A string of five lamps has to stand high over a buoy's solar panel so that it shows to every side. Please design what carries it.

The string comes ready wired: beads 6 mm across and 10 long on a twisted pair 4.4 mm across. It is drawn in from one end and must be replaceable. Datum is the centre of the deck's top face. The deck is 6 mm thick and will be drilled to suit you at two points 338 mm apart, opposite each other across the axis. A clear dome covers everything; its inside is a sphere of radius 180 centred 1 mm below the datum. The panel's farthest corner lies 163 from the axis, 6 above the deck. It should shade the panel little. Air inside can pass 70 °C in sun. 600 a year.

A plain clear tube carries the string, protects it and lets the light out all round. Polycarbonate stands the heat.

The tube is 10 mm outside with a 1 mm wall. Its 8 mm bore passes the 6 mm beads round the bend. A thin clear tube also shades the panel little.

It is one half circle of radius 169 with two straight legs of 20, which go through the deck and stick out below, where the string enters. With the bend's centre 3 above the deck, the crown's top stands at 177, 2 below the dome.

Bent cold, the outer fibre would stretch by 5/169 = 3%, or at most 68 MPa at 2,300 MPa of stiffness. The material yields only at about 6%, so the tube would spring back; held in shape, it would stay far above the 14 MPa that it bears for good, and craze. So it is bent warm round a form.

The model, in CadQuery:

```python
"""Light arch. Origin at the bend's centre, 3 above the centre of the deck's top face."""

import cadquery as cq

ARCH_R = 169
ARCH_D = 10
ARCH_WALL = 1
ARCH_LEG = 20

path = (
    cq.Workplane("XZ")
    .moveTo(-ARCH_R, -ARCH_LEG)
    .lineTo(-ARCH_R, 0)
    .threePointArc((0, ARCH_R), (ARCH_R, 0))
    .lineTo(ARCH_R, -ARCH_LEG)
)
arch = (
    cq.Workplane("XY", origin=(-ARCH_R, 0, -ARCH_LEG))
    .circle(ARCH_D / 2)
    .circle(ARCH_D / 2 - ARCH_WALL)
    .sweep(path)
)

result = arch
```
